This cover closes the motor of a small robot joint and carries what stands behind it. Heights are in mm from the motor housing's end face; angles run about the axis.

- Housing: bore 50, outside 58.4, four M2 threads on a circle of 54.2, the first at 60°.
- Rear bearing, 26 across, from 1 to 6. It must slide endwise: a wave spring, 25.4 across and 2 high, presses on it with 60 N from above.
- Brake solenoid: thread M8 × 0.75 on a nose 3.3 long, 23.2 from the axis at 90°; its pin reaches through to a wheel 2.2 below the face.
- Three hexagonal board posts M2.5, 4.5 across flats with studs of 4, at a radius of 23, at 30°, 150° and 270°, standing at 3.5.
- Four screws with heads of 4.5, on 61.5 from 45°, must stay reachable from above.
- An encoder hub turns above 12.

9,000 a year.

The bearing's seat must be true to the housing's bore, so the cover is turned from 6061-T6 with both fits in one piece. A spigot 50 across and 1 mm deep centres it.

The seat is bored to 26.02, so the bearing can slide and the spring can take up the play of both motor bearings. It runs up to 8, where a lip with a bore of 22.4 backs the spring. The bearing ends at 6, which leaves exactly the spring's 2 mm. A plate thick enough for all this would be heavy, so a hub 29 across rises from a disc of 3.5 and ends at 11.5, below the encoder.

Disc and spigot together give the posts 4.5 mm of thread, of which their studs fill 4. The solenoid's nose holds in the disc alone, over 3.3 mm or four turns. Four scallops of 7 cut into the edge, so that a driver reaches the screws below with the cover on.

The cover's own four screws start at 70°, not at the housing's 60°. From 60°, one would stand 4.1 from the post at 150°, but the post's corners sweep 2.6 and the screw's head takes 1.9, which is 0.4 too much for the post to be turned home. The 10° leave 1.5 between post and head. The housing's designer is asked to turn its four threads by the same 10°, the first to 70°, as the cover can't be screwed to them at 60°.

CAD program (build123d, mm):

```python
"""Small motor cover. The motor housing's end face lies at z = 40.5."""

import math
from types import SimpleNamespace as Sizes
from build123d import *

PITCH = {2: 0.4, 2.5: 0.45, 3: 0.5, 4: 0.7, 5: 0.8, 6: 1, 8: 1.25}
CAP_HEAD = {2: (3.8, 1.5), 2.5: (4.5, 2), 3: (5.5, 2.5), 4: (7, 3), 5: (8.5, 4), 6: (10, 5), 8: (13, 6)}    # ISO 4762: head, key
DOWN = (0, 0, -1)
LEAD_IN = 0.4
SNUG = 0.005


def circle(count, r, z, start=0):
    return [Vector(r, 0, z).rotate(Axis.Z, start + 360 * k / count) for k in range(count)]


def holes(points, d, depth, along=DOWN, kind="drill", blind=False, pitch=None, clear=0, tip=140):
    """Holes of one size. kind: drill, ream, tap, flat (a counterbore) or scallop; clear: how far ahead of the mouth the tool cuts too."""
    pitch = (pitch or PITCH[d]) if kind == "tap" else 0
    return [Sizes(at=Vector(p), along=Vector(along).normalized(), d=d, depth=depth, kind=kind, blind=blind, pitch=pitch, clear=clear, tip=tip) for p in points]


def drill(pattern):
    """Cuts holes into the piece that is being built; a blind thread is drilled three pitches deeper."""
    for kind in dict.fromkeys((h.d, h.kind) for h in pattern):
        tools = []
        for h in (h for h in pattern if (h.d, h.kind) == kind):
            r, core, floor = h.d / 2, (h.d - h.pitch) / 2, h.depth + 3 * h.pitch
            end = [(core, h.depth), (core, floor)] * bool(h.pitch) + [(0, floor + core / math.tan(math.radians(h.tip / 2)))] if h.blind else [(0, h.depth)]
            outline = Wire.make_polygon([(u, 0, v) for u, v in [(0, -h.clear), (r, -h.clear), (r, h.depth), *end]])
            tools.append(Plane(h.at, z_dir=h.along) * Solid.revolve(Face(outline), 360, Axis.Z))
        add(tools, mode=Mode.SUBTRACT)


def eased(*corners):
    """A half section from its corners (r, z); a third figure chamfers the corner."""
    out = []
    for before, (r, z, *edge), after in zip(corners[-1:] + corners[:-1], corners, corners[1:] + corners[:1]):
        toward = [(r + (p[0] - r) * edge[0] / math.dist(p[:2], (r, z)), z + (p[1] - z) * edge[0] / math.dist(p[:2], (r, z))) for p in (before, after) if edge]
        out += [p for p in toward or [(r, z)] if not out or math.dist(p, out[-1]) > 1e-6]
    return out


def half_section(profile):
    with BuildSketch(Plane.XZ) as sketch:
        Polygon(*profile, align=None)
    return sketch.sketch


def turned(profile, pattern=()):
    with BuildPart() as piece:
        revolve(half_section(profile), Axis.Z)
        drill(pattern)
    return piece.part


SMALL = Sizes(name="Small", rim=39, groove_r=34, groove_at=13, groove_w=5.5, rim_w=11, key_w=10, block_screw=(3, 6),
              ratio=100, spline_r=25, spline_z=0, spline_w=6, spline_circle=22, spline_bolts=6, spline_screw=(3, 10),
              gear_top=8, hub_z=1, cup_r=18.2, cup_z=-14, cup_floor=2, cup_boss=12.5, cup_circle=10,
              main=(22.5, 28, 5), main_at=13, shoulder_r=24.5, waist_r=28, waist_z=-2, thread_r=21.5, nose_z=-21, seal=(15, 18.5),
              ring_z=-7.5, ring_t=3.5, ring_r=33.5, ring_circle=30.5, ring_screw=(2, 16),
              cone_z=-36, flange_t=4, end_circle=11.6, bolt=(2, 8), gauge_r=7.5, tube=12.7 / 2, land=6.15,
              face_z=18.5, pilot_r=27.5, pilot_z=13.5, foot_r=33.5, foot_t=2.5, foot_circle=30.75, foot_screw=(2.5, 8),
              stator_r=25, rotor_r=13.5, stack_z=21.5, stack=10, winding=3.5, grommet=5, case_r=27, flare_r=29.2, case_top=40.5, cover_screw=(2, 8),
              bearing="6803", journal=8.5, race=9.95, seat=13, bearing_w=5, front_z=11, shaft_bore=7, rated=10, peak=12, speed=180)
PRELOAD_GAP = 2
COVER_T = 3.5
COVER_PILOT = 1
POST_R = 23
POST_SCREW = (2.5, 20)
BRAKE_AT = (0, 23.2)


def rear_z(d):
    return d.case_top + 1


def cover_circle(d, z):
    """Turned so that the screws' heads clear the board posts; the housing's threads, now from 60 degrees, must be turned alike."""
    return circle(4, (d.stator_r + d.flare_r) / 2, z, 70)


def scallops(d, z, depth):
    """Room for the heads of the foot screws, and for their driver."""
    return holes(circle(4, d.foot_circle, z, 45), CAP_HEAD[d.foot_screw[0]][0] + 2.5, depth, kind="scallop")


def motor_cover_profile(d):
    """The rear bearing slides in its seat (G7), so that the wave spring preloads both bearings.
    It holds the shaft on the front bearing's shoulder against the gear's thrust: 17 N at the drive's peak."""
    low, top, seat = d.case_top - COVER_PILOT, d.case_top + COVER_T, rear_z(d) + d.bearing_w + PRELOAD_GAP
    return eased((d.seat + 2 * SNUG, low, LEAD_IN), (d.stator_r, low, 0.3), (d.stator_r, d.case_top), (d.flare_r, d.case_top), (d.flare_r, top), (d.seat + 1.5, top),
                 (d.seat + 1.5, top + 8, LEAD_IN), (d.seat - 1.8, top + 8), (d.seat - 1.8, seat), (d.seat + 2 * SNUG, seat))


def motor_cover_holes(d):
    top, thick = d.case_top + COVER_T, COVER_T + COVER_PILOT
    return (scallops(d, top + 0.3, COVER_T + 0.6) + holes(cover_circle(d, top), d.cover_screw[0] + 0.2, COVER_T) + holes(circle(3, POST_R, top, 30), POST_SCREW[0], thick, kind="tap")
            + holes([(*BRAKE_AT, top)], SOLENOID_THREAD[0], thick, kind="tap", pitch=SOLENOID_THREAD[1]))


SOLENOID_THREAD = (8, 0.75)
d = SMALL

result = turned(motor_cover_profile(d), motor_cover_holes(d))
```
